The fixed ends of a scissor lift's four arms each need a bearing block, the same for two on the frame and two upside down under the tray; four a year. Measure inward from the block's outer end and up from its seat. On the frame the seat is a tube 15 mm wide, of which corners rounded to 1.5 mm leave 12 mm flat; under the tray it is 2 mm sheet. Both have M4 screws coming through at 7.5 and 34.5 mm and a 4.2 mm dowel hole at 24 mm. Under the tray a 15 mm square rest leg, held by one M6 screw, begins at 41.5 mm.

The arm's middle is also at 24 mm. With its bushes it is 12 mm wide, its end is rounded to 15 mm, and it swings from 7 to 52 degrees on a 6 x 30 mm pin whose axis is 18 mm up. The pin must go in from the outer end after the arm is in place, stay in, and come out again for service. The arm pushes with up to 1,015 N, level and square to the pin. It works outdoors.

The pin should be held on both sides of the arm, so the block is a fork, milled from 6061-T6 at 40 x 15 x 25.5 mm. Its slot is 12.4 mm wide, which gives the arm 0.2 mm each side. The slot's floor is 9.5 mm up, 1 mm below the arm's rounded end.

Both cheeks are drilled and reamed in line from the outer end. The pin lies from 7 to 37 mm, with over 6 mm of bearing in each cheek. An M8 set screw sunk in the outer end keeps it in, and a 4.2 mm bore through the far end lets it be pushed out. Under the tray the rest leg covers that bore from 1.5 mm away, so the leg has to be unscrewed first.

The push acts 18 mm above a seat only 12 mm deep, the tube's flat: 1,015 N × 18 / 6 = 3,045 N on the two M4 screws. The one nearer the arm takes 16.5/27 of it, 1,860 N, which is within its reach in a thread 8.5 mm deep. A pressed 4 mm dowel under the arm places the block.

The part in FreeCAD (millimetres):

```python
"""Pivot block. It stands on z = 0; x runs inward from its outer face."""

import math
import FreeCAD as App
import Part
from FreeCAD import Vector

PITCH = {2: 0.4, 3: 0.5, 4: 0.7, 5: 0.8, 6: 1.0, 8: 1.25}
LEAD_IN, REAM_STOCK = 0.4, 0.2
PRESS = 0.02  # interference of bushes and pins
END_PLAY = 0.2
FLANGE = 1  # of every plain bush
DOWEL_D = 4
DOWEL_IN = 6
FRAME_W = 265
TUBE = 15
RAIL_OUT = FRAME_W / 2
BAR_T = 10
PIVOT_RISE = 18
OUTER_Y = 108.5
EYE_D = 6
BUSHED_W = BAR_T + 2 * FLANGE
BLOCK_L, BLOCK_H, BLOCK_ARM, BLOCK_FLOOR = 40, 25.5, RAIL_OUT - OUTER_Y, 9.5
BLOCK_SLOT = BUSHED_W + 2 * END_PLAY
BLOCK_SCREWS = (TUBE / 2, 34.5)  # from the outer face
EYE_PIN_L, EYE_PIN_AT, EYE_PIN_BORE = 30, 7, 4.2  # the pin lies in both cheeks, and is pushed out through that bore
PIN_SCREW_D = 8
PIN_SCREW_THREAD = 9
PIN_SCREW_SINK = 1
EYE_PIN_SEAT = EYE_PIN_AT + EYE_PIN_L + END_PLAY
DOWN = Vector(0, 0, -1)
TO_A = Vector(-1, 0, 0)


def facing(point, way):
    """A place whose z axis points that way."""
    return App.Placement(Vector(*point), App.Rotation(Vector(0, 0, 1), way))


def turned(*profile):
    """A solid of revolution about z through (radius, z) corners."""
    points = [Vector(r, 0, z) for r, z in profile]
    face = Part.Face(Part.makePolygon(points + points[:1]))
    return face.revolve(Vector(0, 0, 0), Vector(0, 0, 1), 360)


def core(d):
    """Tap drill of a metric thread."""
    return round(d - PITCH[d], 2)


def drilled_depth(d, thread):
    """How deep the tap drill goes under a blind thread."""
    return thread + math.ceil(3 * PITCH[d])


def point_of(d):
    """Height of a 118 degree drill point."""
    return d / 2 / math.tan(math.radians(59))


def tapped(d, thread, depth=None):
    """The room of a blind tapped hole, from the origin down."""
    r, deep = core(d) / 2, depth or drilled_depth(d, thread)
    return turned((0, 0), (d / 2, 0), (d / 2, -thread), (r, -thread), (r, -deep), (0, -deep - point_of(2 * r)))


def reamed(d, depth, past):
    """The room of a blind reamed hole, whose drill goes that far past the reamer."""
    r, deep = round(d - REAM_STOCK, 1) / 2, depth + past
    return turned((0, 0), (d / 2 + LEAD_IN, 0), (d / 2, -LEAD_IN), (d / 2, -depth), (r, -depth), (r, -deep), (0, -deep - point_of(2 * r)))


def countersunk(r, sink_r, depth):
    """The room of a hole with a 90 degree countersink."""
    return turned((0, 0), (sink_r, 0), (r, r - sink_r), (r, -depth), (0, -depth))


def dowel_seat():
    return reamed(DOWEL_D - PRESS, DOWEL_IN, 1)


BLOCK_THREAD, PIN_SCREW_DRILL = 8.5, PIN_SCREW_THREAD + 2

part = Part.makeBox(BLOCK_L, TUBE, BLOCK_H, Vector(0, -TUBE / 2, 0))
part = part.cut(Part.makeBox(BLOCK_SLOT, TUBE, BLOCK_H, Vector(BLOCK_ARM - BLOCK_SLOT / 2, -TUBE / 2, BLOCK_FLOOR)))

pivot = facing((0, 0, PIVOT_RISE), TO_A)
holes = [
    (countersunk(EYE_PIN_BORE / 2, PIN_SCREW_D / 2 + PIN_SCREW_SINK, BLOCK_L + 1), pivot),
    (reamed(EYE_D, EYE_PIN_SEAT, 1), pivot),
    (tapped(PIN_SCREW_D, PIN_SCREW_THREAD, PIN_SCREW_DRILL), pivot),
]
holes += [(tapped(4, BLOCK_THREAD), facing((x, 0, 0), DOWN)) for x in BLOCK_SCREWS]
holes.append((dowel_seat(), facing((BLOCK_ARM, 0, 0), DOWN)))
for hole, place in holes:
    hole.Placement = place
    part = part.cut(hole)

result = part.removeSplitter()
Part.show(result)
```
